Opposite a tilt servo's output, the antenna bracket of a small tracker needs a second pivot, and this bush is its pin. It stands on the servo's back, in a round recess 6.26 mm wide and 0.6 deep with an M3 thread in its middle. The bearing in the bracket's arm is 5 x 9 x 3 mm, with an inner ring 6.2 mm across. Its near face lies 2.1 mm outside the servo's back, and it must be free to shift 0.3 mm each way, because the servo's output already fixes the bracket sideways. A knock on the antenna loads the pivot with up to about 100 N across its axis. The head is open to rain. 500 a year.

303 stainless turns cleanly and stands the rain. Journal, collar and hole are turned in one chucking, so the pivot is true to its screw hole.

The collar is 6.2 mm across, to fit the recess and to match the bearing's inner ring. It is 2.4 mm long: 0.6 sunk, then 1.8, which stops 0.3 mm short of the bearing.

The journal is 4.99 mm, a sliding fit, and 3.6 mm long for a 3 mm bearing. An M3 button screw through the 3.2 mm hole clamps the bush, and its head bears on the journal's end and not on the bearing. That leaves the float of 0.3 mm each way.

At the collar, 100 N acting up to 2.1 mm out gives about 21 MPa in the journal's 0.9 mm wall.

The model, in FreeCAD:

```python
"""Idler bush. z = 0 is the collar's end, on the floor of the recess and 0.6 under the servo's back; z points out to the bearing."""

import FreeCAD as App
import Part
from FreeCAD import Vector

CLEAR = {1.6: 1.8, 2: 2.2, 2.5: 2.7, 3: 3.2}
LEAD_IN = 0.3
SERVO_FACE = 13.8
IDLER_ID = 5
IDLER_W = 3
IDLER_FLANGE_T = 0.6
SMALL_JOURNAL_D = IDLER_ID - 0.01
IDLER_COLLAR_D, IDLER_SINK, IDLER_FLOAT = 6.2, 0.6, 0.3  # the bearing floats that far each way on its bush
BRACKET_GAP = 33


def turned(profile):
    """A solid of revolution about z through (radius, z)."""
    points = [Vector(r, 0, z) for r, z in profile]
    face = Part.Face(Part.makePolygon(points + points[:1]))
    return face.revolve(Vector(0, 0, 0), Vector(0, 0, 1), 360)


IDLER_COLLAR_L = BRACKET_GAP / 2 - IDLER_FLANGE_T - IDLER_FLOAT - SERVO_FACE + IDLER_SINK
IDLER_JOURNAL_L = IDLER_W + 2 * IDLER_FLOAT

bore, journal, end = CLEAR[3] / 2, SMALL_JOURNAL_D / 2, IDLER_COLLAR_L + IDLER_JOURNAL_L
bush = turned([(bore, 0), (IDLER_COLLAR_D / 2, 0), (IDLER_COLLAR_D / 2, IDLER_COLLAR_L), (journal, IDLER_COLLAR_L),
               (journal, end - LEAD_IN), (journal - LEAD_IN, end), (bore, end)])

result = bush
Part.show(result)
```
